- Lower shaft of a Roots booster: takes 36 N m from the motor, 90 N m at starting, at 2,930 rpm.
- Stations in mm from mid-chamber, gear end negative.
- Rotor, -190.7 to 190.2: bore 43 H6 up to 128, then 42 H6. A 47.5 mm recess, 4.5 deep, faces the gear end. It must stay tight at 135 °C.
- Both ends: seal sleeve, then bearing, bore 40, with its inner face at 236.5; M40x1.5 lock nuts beyond, at -279 to -293 and 291 to 306.
- Timing gear, bore 35: -300 to -336, clamped at any angle.
- Oil disc on the end face at -357: M10 screw, and a 4 mm pin 12 off centre.
- Face-seal ring, bore 35: from 309, turned by a 3 mm pin at 312.
- Rubbing lip seal for 35 mm: 380 to 387.
- Coupling hub, bore 30: 401 to 446, key 8 x 7 x 36.
- 400 a year.

Everything that goes round this shaft slides on from one end or the other, so its diameters step down both ways: 40 and 35 mm toward the gear, and 40, 35 and 30 mm toward the motor. It is turned from 42CrMo4 bar, and the seats are ground between centres.

- **Rotor seats:** 43.05 and 42.05 mm, each 57 mm long, with a 41 mm waist between. The smaller seat leads and passes freely through the 43 mm bore, so each grips only over its own length. The fit is 0.028 to 0.056 mm tight.
- **Collar:** 47 x 5 mm, the stop that sets the rotor's place along the shaft.
- **Hub end:** the keyseat is 4 mm deep. Taking the 26 mm left as a solid round, starting stress is 16 × 90,000 / (π × 26³) = 26 MPa, which is low for this steel.
- **Lip seal track:** hardened, since the lip rubs at π × 0.035 × 48.8 = 5.4 m/s.
- **Gear seat:** plain, without a keyway, so the gear can be clamped at any angle when the lobes are timed.

The part in CadQuery (millimetres):

```python
"""Drive shaft."""

import math
import cadquery as cq

LEAD_IN = 1
PRESS = 0.05
BEARING_FIT = 0.015  # k6
SLIP = 0.05  # clearance on a diameter
PITCH = {4: 0.7, 5: 0.8, 6: 1, 8: 1.25, 10: 1.5, 12: 1.75, 16: 2}
HOUSING_END = 191
PLATE_T = 76
PLATE_END = HOUSING_END + PLATE_T
GEAR_END_GAP = 0.3
ROTOR_AT = GEAR_END_GAP - HOUSING_END
JOURNAL = 40
BEARING_OD = 80
BALL_BEARING_W = 30.2
ROLLER_BEARING_W = 18
RACE_SHIM = (70, BEARING_OD - 2 * SLIP, 0.3)  # chosen so that the retainer grips the outer ring
BEARING_SEAT = PLATE_T - BALL_BEARING_W - RACE_SHIM[2]
BEARING_AT = HOUSING_END + BEARING_SEAT
INNER_SPACER_L, NUT_SPACER_L = 34, 12
ROTOR_SEAT, COLLAR_SEAT, ROTOR_SEAT_AT, ROTOR_SEAT_END, SHAFT_WAIST = 42, 43, 129, 189, 41
SHAFT_COLLAR_D = 47
SHAFT_COLLAR_W = 5
COLLAR_SUNK = 4.5
SHAFT_COLLAR_AT = -ROTOR_AT - COLLAR_SUNK
SHAFT_COLLAR_END = SHAFT_COLLAR_AT + SHAFT_COLLAR_W
THREAD_RELIEF, THREAD_RELIEF_W, RELIEF_R, SHOULDER_R, JOURNAL_LEAD = 37.7, 3, 1, 0.5, 3
GEAR_THREAD_AT, SLINGER_AT = PLATE_END + NUT_SPACER_L - 1, BEARING_AT + ROLLER_BEARING_W + INNER_SPACER_L
DRIVE_THREAD_AT = SLINGER_AT - 1
GEAR_SEAT = 35
GEAR_AT = 300
DRIVE_GEAR_END = 357
SEAL_SEAT, SEAL_AT = 35, 309
HUB_SEAT, HUB_AT, HUB_L = 30, 401, 45
DRIVE_STEPS = [(SEAL_SEAT, HUB_AT, 3 * LEAD_IN), (HUB_SEAT, HUB_AT + HUB_L, LEAD_IN)]  # diameter, end, lead-in
KEY_W = 8
KEY_H = 7
KEY_L = 36
KEY_DEPTH = 4
SLINGER_PIN_AT = 12
SLINGER_PIN_D = 4
SLINGER_PIN_L = 16
SLINGER_THREAD = 10
SLINGER_TAP = 20
DRIVE_PIN_AT = 3
SEAL_PIN_D = 3
SEAL_PIN_L = 10
SEAL_PIN_OUT = 3


def tan(angle):
    return math.tan(math.radians(angle))


def outline(*corners):
    """A sketch through corners (u, v) or (u, v, radius)."""
    points = [c[:2] for c in corners]
    sketch = cq.Sketch().polygon(points + points[:1])
    for u, v, radius in (c for c in corners if len(c) == 3):
        sketch = sketch.reset().vertices(cq.selectors.NearestToPointSelector((u, v, 0))).fillet(radius)
    return sketch.reset()


def turned(*corners):
    """A solid about z from corners (r, z)."""
    return cq.Workplane("XZ").placeSketch(outline(*corners)).revolve(360, (0, 0, 0), (0, 1, 0))


def drilled(d, depth, point=118):
    return turned((0, 0), (0, -depth - d / 2 / tan(point / 2)), (d / 2, -depth), (d / 2, 0))


def tapped(d, depth):
    """A blind tapped hole under z = 0, drilled three pitches deeper."""
    pitch = PITCH[d]
    core, floor = round(d - pitch, 1) / 2, depth + 3 * pitch
    return turned((0, 0), (0, -floor - 0.6 * core), (core, -floor), (core, -depth), (d / 2, -depth), (d / 2, 0))


def rotor_seats():
    """Corners from the waist out to the journal: with the collar at the gear end, and with a lead-in at the drive end."""
    wide, narrow, fit = (COLLAR_SEAT + PRESS) / 2, (ROTOR_SEAT + PRESS) / 2, (JOURNAL + BEARING_FIT) / 2
    waist, collar = (SHAFT_WAIST / 2, ROTOR_SEAT_AT - 3 * LEAD_IN), SHAFT_COLLAR_D / 2
    return ([waist, (wide, ROTOR_SEAT_AT), (wide, SHAFT_COLLAR_AT, SHOULDER_R), (collar, SHAFT_COLLAR_AT),
             (collar, SHAFT_COLLAR_END), (fit, SHAFT_COLLAR_END, SHOULDER_R)],
            [waist, (narrow, ROTOR_SEAT_AT), (narrow, ROTOR_SEAT_END - 3 * LEAD_IN), (fit, ROTOR_SEAT_END)])


def shaft_thread(thread_at, shoulder):
    """Corners outward: the journal's lead-in, the relief and the M40 x 1.5 thread."""
    journal, relief, relief_at = JOURNAL / 2, THREAD_RELIEF / 2, thread_at - THREAD_RELIEF_W
    return [((JOURNAL + BEARING_FIT) / 2, relief_at - JOURNAL_LEAD), (relief, relief_at, RELIEF_R), (relief, thread_at, RELIEF_R), (journal, thread_at),
            (journal, shoulder - LEAD_IN), (journal - LEAD_IN, shoulder)]


def shaft_step(d, start, end, lead=LEAD_IN):
    return [(d / 2, start, SHOULDER_R), (d / 2, end - lead), (d / 2 - LEAD_IN, end)]


def shaft_blank(gear_end, drive_steps):
    gear_seats, drive_seats = rotor_seats()
    gear_side = gear_seats + shaft_thread(GEAR_THREAD_AT, GEAR_AT) + shaft_step(GEAR_SEAT - SLIP / 2, GEAR_AT, gear_end)
    drive_side = drive_seats + shaft_thread(DRIVE_THREAD_AT, SEAL_AT)
    for d, end, lead in drive_steps:
        drive_side += shaft_step(d, drive_side[-1][1], end, lead)
    return turned((0, -gear_end), *[(r, -z, *radius) for r, z, *radius in gear_side[::-1]], *drive_side, (0, drive_side[-1][1]))


def make_drive_shaft():
    keyway = (
        cq.Workplane("YZ", origin=(HUB_SEAT / 2 - KEY_DEPTH, 0, HUB_AT + HUB_L / 2))
        .slot2D(KEY_L, KEY_W, 90)
        .extrude(KEY_H)
    )
    # the pin that drives the face seal's ring
    seal_pin = (
        drilled(SEAL_PIN_D, SEAL_PIN_L - SEAL_PIN_OUT + 1)
        .rotate((0, 0, 0), (0, 1, 0), 90)
        .translate((SEAL_SEAT / 2, 0, SEAL_AT + DRIVE_PIN_AT))
    )
    # bolt and pin of the slinger
    slinger_bolt = (
        tapped(SLINGER_THREAD, SLINGER_TAP)
        .rotate((0, 0, 0), (1, 0, 0), 180)
        .translate((0, 0, -DRIVE_GEAR_END))
    )
    slinger_pin = (
        drilled(SLINGER_PIN_D, SLINGER_PIN_L / 2 + 1)
        .rotate((0, 0, 0), (1, 0, 0), 180)
        .translate((SLINGER_PIN_AT, 0, -DRIVE_GEAR_END))
    )
    return (
        shaft_blank(DRIVE_GEAR_END, DRIVE_STEPS)
        .cut(keyway)
        .cut(seal_pin)
        .cut(slinger_bolt)
        .cut(slinger_pin)
    )


result = make_drive_shaft()
```
